This plate ties two basket halves together across the split, one at the front and one at the rear, 24,000 a year. The customer fits it with a single spanner.

From the middle of the split, the bolt positions are 80 mm to each side and 42 mm above and below. Behind them stand flat bars 45 mm wide, welded at top and bottom to tubes 128 mm apart. Those welds need a little room. The bars' outer faces lie 2.5 mm inside the tubes' outer faces, and the plate shouldn't stand out past the tubes noticeably.

The bolts are M8 carriage bolts with 20 mm domed heads and square necks of 7.42 to 8.58 mm, about 5 mm long. The bars have a slot for each bolt, 14 mm wide and 10.5 mm high, which the neck can enter. The load is a pull of 0.83 kN across the split, 74 mm above mid-height. Road salt and powder coating, about 0.07 mm thick, apply here too.

One spanner means the plate must keep the bolts from turning. It has four square holes of 9.5 mm. Coated, they pass the largest neck with 0.8 mm to spare, while even the smallest neck, 10.5 mm across its corners, can't turn in them. The 20 mm heads cover the holes.

The plate is 205 x 122 mm, so its ends are flush with the outer edges of the bars, and it clears the tubes by 3 mm at top and bottom, which leaves room for the welds. At 2.5 mm thick it is flush with the tubes. Across two holes 257 mm² and 4.8 cm³ remain, so the pull and its 830 x 74 = 61 N m make about 3 + 13 = 16 MPa. Mild steel S235 is plenty.

The corners are rounded to 4 mm for hands and for the coating. A die pierces all four holes and blanks the outline from strip, which keeps the bolt pattern the same on every plate.

The model, in FreeCAD:

```python
"""Connecting plate."""

import FreeCAD as App
import Part
from FreeCAD import Vector

GAP = 128  # clear height between floor frame and top rail
BAR_W = 45
PLATE_T, PLATE_PLAY, PLATE_CORNER = 2.5, 3, 4  # connecting plates, flush with the tubes and clear of the uprights' welds
PLATE_BOLT_AT, PLATE_BOLT_PITCH = 80, 84
SQUARE_HOLE = (9.5, 9.5, 1.25)  # sides and corner, for the neck of a DIN 603 M8 bolt, 8.58 at most
PLATE_W, PLATE_H = 2 * PLATE_BOLT_AT + BAR_W, GAP - 2 * PLATE_PLAY
SIDES = (-1, 1)
UPRIGHT_HOLES = [(0, s * PLATE_BOLT_PITCH / 2) for s in SIDES]
PLATE_HOLES = [(s * PLATE_BOLT_AT, y) for s in SIDES for _, y in UPRIGHT_HOLES]


def rounded_plate(x, y, width, height, corner):
    box = Part.makeBox(width, height, PLATE_T, Vector(x - width / 2, y - height / 2, 0))
    upright = [e for e in box.Edges if abs(e.tangentAt(e.FirstParameter).z) > 0.9]
    return box.makeFillet(corner, upright)


hole_w, hole_h, hole_corner = SQUARE_HOLE
holes = [rounded_plate(x, y, hole_w, hole_h, hole_corner) for x, y in PLATE_HOLES]

plate = rounded_plate(0, 0, PLATE_W, PLATE_H, PLATE_CORNER).cut(holes)

result = plate
Part.show(result)
```
